This is the cooking vessel of an automatic stir-fry machine, heated by induction while it turns.

Datum: the point where the tilt axis crosses the vessel's own axis; positive toward the mouth, in mm.
- Hold 3.5 kg of loose food, about 4.4 litres, with the mouth 30° up.
- A hub carries it from behind, with a 29.8 pilot through the floor's centre and an 84 flange behind.
- A bracing cone is welded to the back of the floor, at a radius of about 85.
- The coil lies below, from -68 to +58, and will be shaped to the vessel's outside.
- A fixed front ring has a bore of 312 and ends at +216. The mouth must pass it.
- A heat screen stands at -100.
- Up to 50 rpm, 250 °C, and 250 N on the rim. Food must release and rinse off.
- 300 a year, with little money for tooling.

Induction calls for a magnetic wall, so the pot is stainless 430, 2 mm thick, with a 30 µm non-stick coat baked on after welding. Spinning in stages suits 300 a year, because a former costs far less than drawing dies.

The inside is 300 mm in diameter and 300 mm deep. The outside of 304 mm leaves 4 mm all round in the front ring, and the mouth ends at +224, 8 mm beyond it. The floor's back is at -78, 22 mm from the screen.

Floor and wall meet in an inside radius of 100 mm. Food rolls over it instead of packing into a corner, and the coil gets a smooth curve to follow. With the mouth 30° up, the pot holds about 3.9 + 1.6 - 0.9 = 4.6 litres, so a full batch just fits.

A 30 mm hole in the floor centres the hub. The remaining flat is weak in bending, which is why it relies on the cone behind it when someone leans on the rim.

CAD program (CadQuery, mm):

```python
"""Pot."""

import cadquery as cq

STOUT = 2
POT_R, POT_FLOOR, POT_MOUTH, POT_CORNER, POT_HOLE = 150, -76, 224, 100, 30

POT_BACK = POT_FLOOR - STOUT

pot = (
    cq.Workplane("XZ")
    .moveTo(POT_HOLE / 2, POT_BACK)
    .lineTo(POT_R - POT_CORNER, POT_BACK)
    .tangentArcPoint((POT_R + STOUT, POT_FLOOR + POT_CORNER), relative=False)
    .lineTo(POT_R + STOUT, POT_MOUTH)
    .lineTo(POT_R, POT_MOUTH)
    .lineTo(POT_R, POT_FLOOR + POT_CORNER)
    .tangentArcPoint((POT_R - POT_CORNER, POT_FLOOR), relative=False)
    .lineTo(POT_HOLE / 2, POT_FLOOR)
    .close()
    .revolve(360, (0, 0, 0), (0, 1, 0))
)

result = pot
```
